The cutter of a robotic lawn mower, turning level at 3,000 rpm on an upright shaft, counterclockwise seen from above. Angles are about the shaft's axis.

- Hub above it: flange 44 mm across; pilot 20 mm across and 1.5 mm long; four M4 threads on a 33 mm circle at 45, 135, 225 and 315 degrees, for 8 mm screws from below.
- A set screw in the hub, pointing out at 0 degrees, must be reached from below with a hex key, however the blade is put on.
- Cutting width at least 220 mm; guards begin 128 mm from the axis.
- Motor torque 0.25 N m, 0.5 at peak; it must come to rest within 2 s.
- Grass up to a week old, sticks, now and then a stone. It must not shatter.
- Wet, never oiled; replaced by the owner. 3,000 a year plus spares.

Four arms on the screws' centre lines leave a gap at every quarter turn, so the set screw always faces an opening.

I use stainless 420, which hardens and needs no oil. At 48 HRC it holds an edge but is tempered tough, so a stone dents it rather than breaks it. The outline is laser-cut, since a few thousand a year don't repay a die.

The circle is 250 mm, 3 mm inside the guards. The arms taper to 14 mm at the tips, and the roots between them have R20 so that no crack starts there. At 1.5 mm thick the inertia is about 0.001 kg m², and stopping in 2 s takes 0.15 N m, within the motor's rating.

Each arm has one edge, ground at 25 degrees over the outer 55 mm, where most of the area is swept. The bevel is on top, so the cutting line lies at the underside.

CAD program (CadQuery, mm):

```python
"""Blade."""

import math
import cadquery as cq

BLADE_D = 250
BLADE_THICK = 1.5
BLADE_ROOT_R, BLADE_TIP, BLADE_EDGE, BLADE_BEVEL, BLADE_PCD = 48, 14, 55, 25, 33
HUB_PILOT_D = 20


def tan(degrees):
    return math.tan(math.radians(degrees))


def polar(radius, degrees):
    return radius * math.cos(math.radians(degrees)), radius * math.sin(math.radians(degrees))


BLADE_ARMS = range(45, 360, 90)  # from the height set screw, whose key swings in the gap between two arms
BLADE_SCREWS = [polar(BLADE_PCD / 2, a) for a in BLADE_ARMS]
BLADE_POINT = (math.sqrt(BLADE_D ** 2 - BLADE_TIP ** 2) / 2, BLADE_TIP / 2)
TIP_ANGLE = math.degrees(math.asin(BLADE_TIP / BLADE_D))


def blade_blank():
    corners = [
        p
        for a in BLADE_ARMS
        for p in (polar(BLADE_D / 2, a - TIP_ANGLE), polar(BLADE_D / 2, a + TIP_ANGLE), polar(BLADE_ROOT_R, a + 45))
    ]
    return (
        cq.Workplane("XY")
        .polyline(corners).close()
        .extrude(BLADE_THICK)
        .edges("|Z")
        .filter(lambda e: math.hypot(e.Center().x, e.Center().y) < BLADE_ROOT_R + 1)
        .fillet(20)
        .faces(">Z").workplane(origin=(0, 0, 0))
        .hole(HUB_PILOT_D + 0.2)
        .pushPoints(BLADE_SCREWS)
        .hole(4.5)
    )


def blade_bevel(length=BLADE_EDGE):
    """The cutter for an arm's cutting edge, from past its point inward, with the metal on its left."""
    point = cq.Vector(*BLADE_POINT, 0)
    way = (cq.Vector(*polar(BLADE_ROOT_R, 45), 0) - point).normalized()
    across = cq.Plane(origin=point - way * 5, xDir=cq.Vector(0, 0, 1).cross(way), normal=way)
    return (
        cq.Workplane(across)
        .polyline([(-1, -tan(BLADE_BEVEL)), (6, 6 * tan(BLADE_BEVEL)), (-1, 6 * tan(BLADE_BEVEL))])
        .close()
        .extrude(length + 5)
    )


blade = blade_blank()
for a in BLADE_ARMS:
    blade = blade.cut(blade_bevel().rotate((0, 0, 0), (0, 0, 1), a))

result = blade
```
